The upper half of a small flying-boat drone's hull has to keep spray out and close the hull as a stiff box; 20 are needed a year. Measured to port from the centreline (x), aft from the stem (y) and up from the keel's lowest point (z), it meets the hull bottom at z 158, where the half beam grows from 7 at the stem to 133 between y 560 and 810 and falls to 10 at y 1360. Two 25 mm tubes cross at y 640 and 760, z 223. Batteries covering 161 × 200 lift out around y 496, and avionics covering 122 × 202 around y 985; each hatch rim needs 12 more at its ends and 21 at its sides. A camera well takes the bow's full width to y 52, a round 82 across about y 45, and a slot 38 wide from there to y 148. An 18 mm mast stands at x -42, y 158, a 12 mm button at y 1255, and a 6 mm pressure port in each side at y 1024, z 178. Hull bending reaches about 70 N·m at the front tube, in sun and salt water.

A long, closed, rounded surface at 20 a year suits one vacuum-formed ASA sheet: the tool is cheap and ASA stands sunlight. A 3 mm sheet thins to a wall of about 2.0. It is drawn into a hollow tool, so the outside takes the tool's shape.

The joint lies at the hull's widest line, and the sides lean in by 2°, so the deck leaves the tool. The crown rises to 253 amidships, which leaves 12 to 15 clear above the tubes.

The openings are routed after forming, but for the drilled holes of button and ports. The hatch openings are 212 × 230 and 166 × 230 with 14 mm corners, which leaves room for the rims. Beside the front one, 70 N·m over about 0.2 m of depth is 350 N in some 270 mm² of wall, about 1.3 MPa. One window in each shoulder, from y 625 to 779, passes both tubes and the leads between them. The mast, button and ports have 0.2 to 0.4 of play.

The model, in build123d:

```python
"""Deck."""

import math
from functools import cache
from build123d import *

SEAM = 0.085  # half of the bond line between two shells
BOND = 0.15  # bond line on the free side of a formed skin; methacrylate fills it, up to 1 where the sheet has thinned
SEAM_Z, HULL_END, HULL_WALL = 158, 1360, 2.0
DECK_FULL = 2.3
DECK_DRAFT = 2
HULL_PLAN = [(0, 7, 168), (14, 19, 176), (40, 40, 190), (80, 64, 207), (145, 90, 228), (230, 112, 243), (370, 128, 252), (560, 133, 253),
             (810, 133, 248), (1000, 119, 239), (1150, 88, 225), (1270, 45, 204), (1330, 21, 187), (HULL_END, 10, 174)]
STATIC_Z, STATIC_D = 178, 6  # the barometer's ports, one in each side of the deck
FORE_HATCH = (382, 612, 106, 97, (430, 572))
AFT_HATCH = (870, 1100, 83, 74, (915, 1055))
HATCH_R = 14
MAST_X = -42
MAST_Y = 158
MAST_D = 18
STOP_Y = 1255
STOP_D = 12
PAN_Y = 45  # the pan axis runs through the centre of mass of all that it carries
WELL_R = 38
WELL_WALL = 3
WELL_END = 148
WELL_SLOT = 32
WELL_CHEEK = 52
TUBES_Y = (640, 760)
TUBE_Z = 223
TUBE_D = 25
BOARD_Y = 1024


def curve(rows, s):
    """The sizes of a table at s, on smooth curves that never overshoot its rows."""
    rates = [[(v - u) / (b[0] - a[0]) for u, v in zip(a[1:], b[1:])] for a, b in zip(rows, rows[1:])]
    slopes = [rates[0], *([2 * p * q / (p + q) if p * q > 0 else 0 for p, q in zip(a, b)] for a, b in zip(rates, rates[1:])), rates[-1]]
    k = max(min(sum(r[0] <= s for r in rows), len(rows) - 1) - 1, 0)
    h = rows[k + 1][0] - rows[k][0]
    t = (s - rows[k][0]) / h
    return [(1 + 2 * t) * (1 - t) ** 2 * a + t * (1 - t) ** 2 * h * p + t * t * (3 - 2 * t) * b + t * t * (t - 1) * h * q
            for a, b, p, q in zip(rows[k][1:], rows[k + 1][1:], slopes[k], slopes[k + 1])]


def steps(a, b, n):
    return [a + (b - a) * i / n for i in range(n + 1)]


def eased(a, b, n, share=0.7):
    """Steps that crowd toward both ends."""
    return [a + (b - a) * ((1 - share) * t + share * (1 - math.cos(math.pi * t)) / 2) for t in steps(0, 1, n)]


def inset(line, s, t, wall):
    """The point t of a skin's section at s, moved in by wall, square to the skin."""
    u, v = line(s, t)
    du, dv = (b - a for a, b in zip(line(s, t - 0.001), line(s, t + 0.001)))
    nu, nv = -dv / math.hypot(du, dv), du / math.hypot(du, dv)
    lean = sum((b - a) * n for a, b, n in zip(line(s - 0.5, t), line(s + 0.5, t), (nu, nv)))
    return u + nu * wall * math.hypot(1, lean), v + nv * wall * math.hypot(1, lean)


def spline(points):
    return Edge.make_spline([Vector(p) for p in points], parameters=list(range(len(points))))


def shut(points, *corners):
    """A smooth line through points, closed by straight ones over corners."""
    back = [points[-1], *corners, points[0]]
    return Wire([spline(points), *(Edge.make_line(a, b) for a, b in zip(back, back[1:]))])


def deck_line(y, t):
    beam, top = curve(HULL_PLAN, y)
    c, s = math.cos(t), math.sin(t)
    r = (abs(c) ** DECK_FULL + abs(s) ** DECK_FULL) ** (-1 / DECK_FULL)
    rise = (top - SEAM_Z) * r * s
    return (beam - rise * math.tan(math.radians(DECK_DRAFT))) * r * c, SEAM_Z + rise


def deck_x(y, z):
    beam, top = curve(HULL_PLAN, y)
    return (beam - (z - SEAM_Z) * math.tan(math.radians(DECK_DRAFT))) * (1 - ((z - SEAM_Z) / (top - SEAM_Z)) ** DECK_FULL) ** (1 / DECK_FULL)


def deck_points(y, wall, start):
    return [(x, y, z) for x, z in (inset(deck_line, y, t, wall) for t in steps(start, math.pi - start, 20))]


@cache
def deck_body(wall=0):
    """The deck, or the room under it; both reach a little below the knuckle."""
    below = 1.5 + (wall > 0)
    return Solid.make_loft([shut(deck_points(y, wall, -math.asin(below / (curve(HULL_PLAN, y)[1] - SEAM_Z)))) for y in eased(wall, HULL_END - wall, 34)])


def on_deck(body, x, y):
    """The place on top of body over (x, y), with z square to the surface."""
    point, normal = max(body.find_intersection_points(Axis((x, y, 0), (0, 0, 1))), key=lambda hit: hit[0].Z)
    return Plane(point, Vector(0, 1, 0).cross(normal), normal).location


def on_side(body, side, y, z):
    """The place on the port (1) or starboard (-1) side of body, with z square to the surface."""
    point, normal = max(body.find_intersection_points(Axis((0, y, z), (side, 0, 0))), key=lambda hit: side * hit[0].X)
    return Plane(point, z_dir=normal).location


@cache
def static_places():
    return [on_side(deck_body(), side, BOARD_Y, STATIC_Z) for side in (1, -1)]


def hatch_plan(hatch, ends=0, sides=None):
    """The opening of a hatch from above, grown at its ends and sides."""
    front, back, half = hatch[:3]
    with BuildSketch() as sketch:
        with Locations((0, (front + back) / 2)):
            RectangleRounded(2 * (half + (ends if sides is None else sides)), back - front + 2 * ends, max(HATCH_R + ends, 6))
    return sketch.sketch


def well_plan(play=0):
    """The bow well from above: a round pocket for the gimbal, and a slot behind it for its arm."""
    with BuildSketch() as sketch:
        with Locations((0, PAN_Y)):
            Circle(WELL_R + WELL_WALL + play)
        with Locations((0, (WELL_END + PAN_Y) / 2)):
            RectangleRounded(WELL_SLOT + 2 * (WELL_WALL + play), WELL_END - PAN_Y + 2 * play, 9 + play)
        with Locations((0, WELL_CHEEK + play)):
            RectangleRounded(150, WELL_CHEEK + 25, 10, align=(Align.CENTER, Align.MAX))
    return sketch.sketch


def shoulder_window(side):
    """Where the cross tubes and the leads between them leave the deck, from above."""
    r, z = TUBE_D / 2 + 2.3, TUBE_Z + 0.8
    ends = [[(side * deck_x(y + reach * math.cos(a), z + k * r * math.sin(a)), y + reach * math.cos(a)) for a in steps(-math.pi / 2, math.pi / 2, 8)]
            for y, k, reach in zip(TUBES_Y, (-1, 1), (-r, 1.3 * r))]
    return Face(Wire([spline(ends[0]), Edge.make_line(ends[0][-1], ends[1][0]), spline(ends[1]), Edge.make_line(ends[1][-1], ends[0][0])]))


def deck_openings():
    mast = Face(Wire.make_circle(MAST_D / 2 + 0.2, Plane((MAST_X, MAST_Y, 0))))
    return {"bow well": well_plan(BOND), "mast": mast, "fore hatch": hatch_plan(FORE_HATCH), "port shoulder": shoulder_window(1),
            "starboard shoulder": shoulder_window(-1), "after hatch": hatch_plan(AFT_HATCH)}


@cache
def stop_place():
    return on_deck(deck_body(), 0, STOP_Y)


with BuildPart() as part:
    add(deck_body())
    add(deck_body(HULL_WALL), mode=Mode.SUBTRACT)
    split(bisect_by=Plane.XY.offset(SEAM_Z + SEAM))
    extrude([face for opening in deck_openings().values() for face in opening.faces()], 300, dir=(0, 0, 1), mode=Mode.SUBTRACT)
    with Locations(stop_place()):
        Cylinder(STOP_D / 2 + 0.1, 12, mode=Mode.SUBTRACT)
    with Locations(*static_places()):
        Cylinder(STATIC_D / 2 + 0.1, 8, mode=Mode.SUBTRACT)

result = part.part
```
